Children will pick up this toy engine by its cab roof. The roof covers a beech cab whose top is 30 x 21 mm, level, and all end grain.

What it has to fit and bear:
- Two upright dowels, 4.9 mm across, stand 4.5 mm out of the cab's top. They are 19 mm apart on its long centre line, 9.5 mm either side of the middle.
- The cab's top is 66 mm above the floor, and the toy may be 85 mm high.
- Pull: 90 N upward. Press: 110 N downward.
- Saliva, damp and knocks.
- Yearly number: 20,000.

End grain glues poorly, so I count only on the dowels for the 90 N pull. Their glued sides in the roof carry 90 / (2 x π x 4.9 x 4.5) = 0.65 MPa. The sockets are 5 mm across and 5.5 mm deep, 1 mm deeper than the dowels reach, so the roof seats on the cab and not on the dowel ends.

The roof is 8 mm thick, which leaves 2.5 mm of wood over the sockets and puts the top at 74 mm. At 38 x 26 mm it overhangs the cab by 4 mm at the ends and 2.5 mm at the sides, enough for small fingers to hold.

It is beech, crosscut from moulded strip, with its ends and sockets routed. The corners have a 2 mm radius and the top and bottom edges 1 mm. It is painted, except where it is glued.

The part in CadQuery (millimetres):

```python
"""Cab roof."""

import cadquery as cq

EDGE_R = 1
CAB_ROOF_L, CAB_ROOF_W = 38, 26
ROOF_DOWEL_D = 5
ROOF_DOWEL_PITCH = 19
ROOF_SOCKET = 5.5
ROOF_T = 8
ROOF_CORNER_R = 2


def pair(pitch):
    """Two places on the centre line, a pitch apart."""
    return [(-pitch / 2, 0), (pitch / 2, 0)]


def slab(length, width):
    """A roof with all its edges rounded."""
    return (
        cq.Workplane("XY")
        .rect(length, width)
        .extrude(ROOF_T)
        .edges("|Z")
        .fillet(ROOF_CORNER_R)
        .faces("<Z or >Z")
        .edges()
        .fillet(EDGE_R)
    )


roof = (
    slab(CAB_ROOF_L, CAB_ROOF_W)
    .faces("<Z")
    .workplane(origin=(0, 0, 0))
    .pushPoints(pair(ROOF_DOWEL_PITCH))
    .hole(ROOF_DOWEL_D, ROOF_SOCKET)
)

result = roof
```
